Support wheels carry a pipeline machine along the bore at walking pace. This is the wheel's metal hub; three go into each machine, 90 a year.

- It turns on two 6205 ball bearings (25 × 52 × 15 mm) on a fixed axle. Their outer faces lie 25 mm to each side of the wheel's middle plane.
- A polyurethane tyre is moulded round it, to 180 mm outside diameter and 50 mm width. The tread should be about 7 to 8 mm thick.
- Radial load up to 10 kN, with side forces when the machine drifts round the pipe.
- The tyre must not creep off sideways, even if its bond weakens.
- The wheel runs between fork plates 60 mm apart.

Side force on a bonded tyre is the main worry, so the rim gets a shape that holds it. The rim is 150 mm across at its edges and rises to 165 mm over the middle 42 mm. The tyre wraps the raised part with a 4 mm skirt on each side and can't walk off. Over the middle its tread is (180 − 165)/2 = 7.5 mm thick.

The axle stands still and the outer bearing rings turn under the load, so they need the tight fit. Their seats are 51.98 mm and 15 mm deep, which puts the bearings flush with the hub's faces. Between them the bore narrows to 46 mm and leaves a 3 mm shoulder for each ring.

The hub is round throughout, so I turn it from S355. At 50 mm wide it leaves 5 mm to each fork plate.

CAD program (CadQuery, mm):

```python
"""Idler hub."""

import cadquery as cq

BEARING_OD = 52
BEARING_W = 15
BEARING_SEAT = BEARING_OD - 0.02
IDLER_D = 180
IDLER_W = 50
IDLER_RIM_D = 150
IDLER_TREAD = 7.5
IDLER_SKIRT = 4


def rim_key():
    """The raised middle of an idler's rim. The tyre wraps it with a skirt on each side, so that it can't walk off."""
    return cq.Workplane("XY").cylinder(IDLER_W - 2 * IDLER_SKIRT, IDLER_D / 2 - IDLER_TREAD)


hub = (
    cq.Workplane("XY")
    .cylinder(IDLER_W, IDLER_RIM_D / 2)
    .union(rim_key())
    .faces(">Z").workplane()
    .cboreHole(BEARING_OD - 6, BEARING_SEAT, BEARING_W)
    .faces("<Z").workplane()
    .hole(BEARING_SEAT, BEARING_W)
    .faces("<Z or >Z").edges(cq.selectors.RadiusNthSelector(0))
    .chamfer(0.5)
)

result = hub
```
